The clutch of a valve's hand gear is held in either of two positions by this sliding pin, which a person pulls by a knob, outdoors. All distances run outwards from the axis of the 32 mm clutch sleeve: its two 8.1 mm holes have floors at 10.8 mm, and the track between them, in which the lifted pin must stay so that the holes' far walls stop the swing, has its floor at 13.6 mm. The pin slides in a brass guide with an 8 mm bore from 17 to 41 mm and a 4.1 mm hole from there to 50 mm, where a knob with an M4 thread 7 mm deep sits, and a spring 7.5 mm across, of 0.8 mm wire, needs 17.5 mm between the pin and the bore's floor. A pull of 200 N on the clutch's bail, 72 mm from the axis, may reach the pin sideways; 2,000 pins a year.

The pin has to lock at rest and still act as a stop when lifted. At rest its tip is 11 mm from the axis, 5 mm deep in the sleeve. Lifted by 3 mm it stands at 14 mm, which clears the track's floor by 0.4 mm but stays inside the sleeve's 16 mm radius.

A shoulder sets that lift. The 5.5 mm waist ends at 38 mm and meets the guide's floor at 41 mm, because only the 4 mm end fits through the small hole. The waist also runs inside the spring, which presses on the step at 23.5 mm.

The nose is 7.95 mm across, a sliding fit in guide and holes. The bail's pull gives 200 × 72 / 13.5 = 1,070 N on it, or 1,070 / 50 = 21 MPa of shear. A 0.3 mm chamfer helps it drop in.

All of it is round on one axis, so it is turned from bar. Stainless 303 machines well and bears the weather at the knob.

The part in OpenSCAD (millimetres):

```openscad
// Lock plunger.

$fn = 96;

RUN = 0.05;
LOCK_SEAT = 30;
LOCK_D = 8;
LOCK_TIP = 11;
LOCK_LIFT = 3;
GUIDE_END = LOCK_SEAT + 20;
GUIDE_FLOOR = LOCK_SEAT + 11;
PLUNGER_HEAD = LOCK_TIP + 12.5;
PLUNGER = [
    [0, LOCK_TIP],
    [3.7, LOCK_TIP],
    [(LOCK_D - RUN) / 2, LOCK_TIP + 0.3],
    [(LOCK_D - RUN) / 2, PLUNGER_HEAD],
    [2.75, PLUNGER_HEAD],
    [2.75, GUIDE_FLOOR - LOCK_LIFT],
    [2, GUIDE_FLOOR - LOCK_LIFT],
    [2, GUIDE_END + 5.5],
    [1.5, GUIDE_END + 6],
    [0, GUIDE_END + 6]
];

rotate_extrude()
    polygon(PLUNGER);
```
